A scale turns with the cradle of a tilting table and shows its angle; a fixed mark is needed to read it against. The scale has one line per degree on a cylinder of 90 mm radius about the tilt axis, and its lines start at its outer edge, which is the datum. Beside it, from 1 mm on, stands a fixed support of 90 mm radius, covered by sheet with an outer radius of 91.5 mm. The cover begins 11.5 mm from the datum. Two M6 screws with domed heads go through the sheet 19.5 mm from the datum, 18 degrees to either side of the top, where the angle is read. Rags and chips catch on anything that sticks out, and coolant is always present. 300 a year.

One degree on a 90 mm radius is 1.57 mm, so the tip must be narrower than that to be read. I make it 1 mm wide and end it 1 mm short of the scale's edge, where the lines begin.

The tip has to reach 10.5 mm beyond the cover, with a gap of 1.5 mm under it, and it will be knocked. Stainless spring steel 301, 1.52 mm thick, springs back from a knock and doesn't rust. The piece is laser cut, rolled to the cover's 91.5 mm radius and tumbled, which takes off the sharp edges.

The base is a curved band 13 mm wide that spans 48 degrees, so both existing screws hold it and it can't turn. From the middle of the band a triangle runs 12 mm out to the tip. It is about 25 mm wide at its root, which makes it stiff sideways.

The model, in FreeCAD:

```python
"""Pointer. x runs along the tilt axis, with the scale's outer edge at x = 103; z points to the top, and the front is toward -y."""

from math import radians, sin
import FreeCAD as App
import Part
from FreeCAD import Vector

THIN = 1.52
CLEARANCE = {3: 3.4, 4: 4.5, 5: 5.5, 6: 6.6, 8: 9, 10: 11, 12: 13.5}


def radial(x, angle, r):
    """On a radius of the tilt axis, so many degrees from the top toward the front."""
    tilt = App.Placement(Vector(0, 0, 0), App.Rotation(Vector(1, 0, 0), angle))
    return tilt * App.Placement(Vector(x, 0, r), App.Rotation())


HOUSING_R = 90
SUPPORT_X = (104, 134)
TAIL_SCREW_X = 122.5
POINTER_X, POINTER_R, POINTER_HALF, POINTER_ROOT = (116, 129), HOUSING_R + THIN, 24, 8
POINTER_SCREWS = [radial(TAIL_SCREW_X, a, HOUSING_R) for a in (-18, 18)]


def clearance(place, size, grip):
    """A screw hole through a piece that lies on the place."""
    start = place.multVec(Vector(0, 0, -1))
    direction = place.Rotation.multVec(Vector(0, 0, 1))
    return Part.makeCylinder(CLEARANCE[size] / 2, grip + 2, start, direction)


def prism_face(points):
    """A flat face within a closed outline."""
    return Part.Face(Part.makePolygon(points + points[:1]))


def rolled(r, t, angles, x):
    """A strip that is rolled about the tilt axis."""
    section = prism_face([
        Vector(x[0], 0, r),
        Vector(x[1], 0, r),
        Vector(x[1], 0, r + t),
        Vector(x[0], 0, r + t),
    ])
    strip = section.revolve(Vector(0, 0, 0), Vector(1, 0, 0), angles[1] - angles[0])
    return strip.rotated(Vector(0, 0, 0), Vector(1, 0, 0), angles[0])


half, root = (POINTER_R * sin(radians(a)) for a in (POINTER_HALF, POINTER_ROOT))
outline = prism_face([
    Vector(SUPPORT_X[0], -0.5, 0),
    Vector(POINTER_X[0], -root, 0),
    Vector(POINTER_X[0], -2 * half, 0),
    Vector(POINTER_X[1], -2 * half, 0),
    Vector(POINTER_X[1], 2 * half, 0),
    Vector(POINTER_X[0], 2 * half, 0),
    Vector(POINTER_X[0], root, 0),
    Vector(SUPPORT_X[0], 0.5, 0),
]).extrude(Vector(0, 0, 2 * POINTER_R))

part = rolled(POINTER_R, THIN, (-POINTER_HALF, POINTER_HALF), (SUPPORT_X[0], POINTER_X[1])).common(outline)
for screw in POINTER_SCREWS:
    part = part.cut(clearance(screw, 6, 2 * THIN))

result = part
Part.show(result)
```
